When the door of a busway box swings shut it should latch by itself, and a thumb pressing toward the end wall should free it. Taking x from the end wall's outer face and z from the box's back, the seat is two 8 mm spacers with 4 mm rivet holes at z 147 and 157, their faces at x 12.56; the shut door's sheet lies at z 200 to 201.5, and the opening in it is 25 mm wide and ends at x 13.74. A padlock hasp with its face at x 4.56 limits the thumb's travel to 8 mm; 1,500 a year, for dry rooms.

A latch that snaps over by itself has to be a spring. This one is a single strip, 0.76 mm thick and 14 mm wide, riveted at its lower end.

Its ledge reaches 3.9 mm over the edge of the door's opening and stands 0.8 mm above the sheet, so the door shuts without force. Above the ledge the strip folds back to about x 12. The door's edge, at 13.74, therefore lands on the slope and pushes the catch aside.

Bending 3.9 mm over the 43 mm above the spacer gives 3 × 206,000 × 3.9 × 0.38/43² = 495 MPa. Mild steel, which yields at 235 MPa, would stay bent. C45 is laser-cut and bent soft in a simple jig, as 1,500 a year would not pay for multi-slide tooling, then hardened and tempered to 44 HRC. The thumb needs only about 15 N.

Zinc protects it, and it is baked after plating because hydrogen can crack steel this hard.

The part in build123d (millimetres):

```python
"""Catch. The door rides down its ramp; a thumb presses it toward the hasp to free the door."""

from build123d import *

LEAF = 0.76
SHEET = 1.52
PLATE = 3.04
CUT = Mode.SUBTRACT
LENGTH = 490
DEPTH = 200
CATCH_RIVETS = (147, 157)
SPACER = 8
CATCH_X = SHEET + PLATE + SPACER + LEAF / 2


def rounds(points, d, z0, z1, mode=Mode.ADD, taper=0, plane=Plane.XY):
    """Circles at z0 above a plane, drawn to z1."""
    with BuildSketch(plane.offset(z0)) as plan:
        with Locations(*points):
            Circle(d / 2)
    extrude(plan.sketch, z1 - z0, taper=taper, mode=mode)


def holes(points, d, plane=Plane.XY):
    rounds(points, d, -LENGTH, LENGTH, CUT, plane=plane)


def bent(path, t, width, plane=Plane.XZ, r=None):
    """Sheet bent along its middle line; the inside radius is one thickness unless given."""
    with BuildSketch(plane) as section:
        for side in (Side.LEFT, Side.RIGHT):
            with BuildLine():
                FilletPolyline(*path, radius=(r or t) + t / 2)
                offset(amount=t / 2, side=side)
            make_face()
    extrude(section.sketch, width / 2, both=True)


def grid(xs, ys):
    return [(x, y) for x in xs for y in ys]


ledge = DEPTH + SHEET + 1.2
with BuildPart() as catch:
    bent([(CATCH_X, 141), (CATCH_X, ledge), (CATCH_X + 6, ledge), (CATCH_X - 1, ledge + 9)], LEAF, 14, r=1.2)
    holes(grid([0], CATCH_RIVETS), 4.1, Plane.YZ)

result = catch.part
```
